- Seals a dust duct onto a port at each of its two ends, and takes up their misalignment. Air with dust and hair passes at up to 20 kPa below the room's pressure.
- Datum: the duct's end face, z into the duct, on the port's axis.
- Duct: bore 33, outside 37, straight at its end.
- Port: a round plastic spigot that enters the duct. It is 29.7 to 29.8 across at z = 0, narrows by 1 degree a side, and reaches at least z = 14.
- At one end a flat wall stands 2 mm before the duct's end face.
- The duct is pushed on by hand, once, and is not fastened otherwise.
- 400,000 a year, two in each product.

The joint must seal by its own squeeze and forgive small errors, so it is a moulded EPDM ring.

Its bore tapers from 29.2 to 28.7, following the spigot, and is stretched by about 2% all along. That holds it in place while the duct goes on. Outside it has two ribs, 33.5 across against the duct's bore of 33. Between spigot and duct the rubber is squeezed there by a fifth to a quarter, enough to seal. A plain band of 33.5 would be squeezed over 11 mm of length, and that would make the push too heavy for a hand: about 0.7 MPa on 1,140 mm² presses with 800 N, which at a friction of 0.5 takes some 400 N to slide.

So the rest of the outside, from flange to tip, is 31.5 across. On the spigot it stretches to about 32.1, and stays clear of the duct. Each rib is 0.5 wide at the crest and slopes at 45 degrees on the side that meets the duct, as a lead-in. Squeezed, it touches the duct over about 1 mm. Ribs only 1 high take most of the half millimetre of squeeze, so they press about twice as hard, with 1.4 MPa, but on 210 mm² only: 290 N, which still takes some 145 N to slide dry. So the duct's end is also wetted with soapy water before it is pushed on. At a friction of about 0.2 the push is then some 60 N, and once dry the rubber grips again. Being rubber, the ribs still pull out of the mould.

A flange 1.8 thick and 37 across lies before the duct's end face. It stops the sleeve from being pushed or sucked into the duct, and fits the 2 mm before the wall. The sleeve reaches 12 into the duct. A plain two-plate mould makes it.

The model, in CadQuery:

```python
"""Duct sleeve."""

import cadquery as cq

DUCT_D = 33
DUCT_WALL = 2

SLEEVE_LENGTH = 12

# stretched over a spigot of 30, and squeezed in the duct's end
r = DUCT_D / 2
ribs = [(r + out, z + along) for z in (3, 8) for out, along in ((-0.75, 0), (0.25, 0), (0.25, 0.5), (-0.75, 1.5))]  # only these touch the duct, which meets their slopes first

result = (
    cq.Workplane("XZ")
    .polyline([
        (14.6, -1.8),
        (r + DUCT_WALL, -1.8),
        (r + DUCT_WALL, 0),
        (r - 0.75, 0),
        *ribs,
        (r - 0.75, SLEEVE_LENGTH),
        (14.35, SLEEVE_LENGTH),
    ])
    .close()
    .revolve(360, (0, 0, 0), (0, 1, 0))
)
```
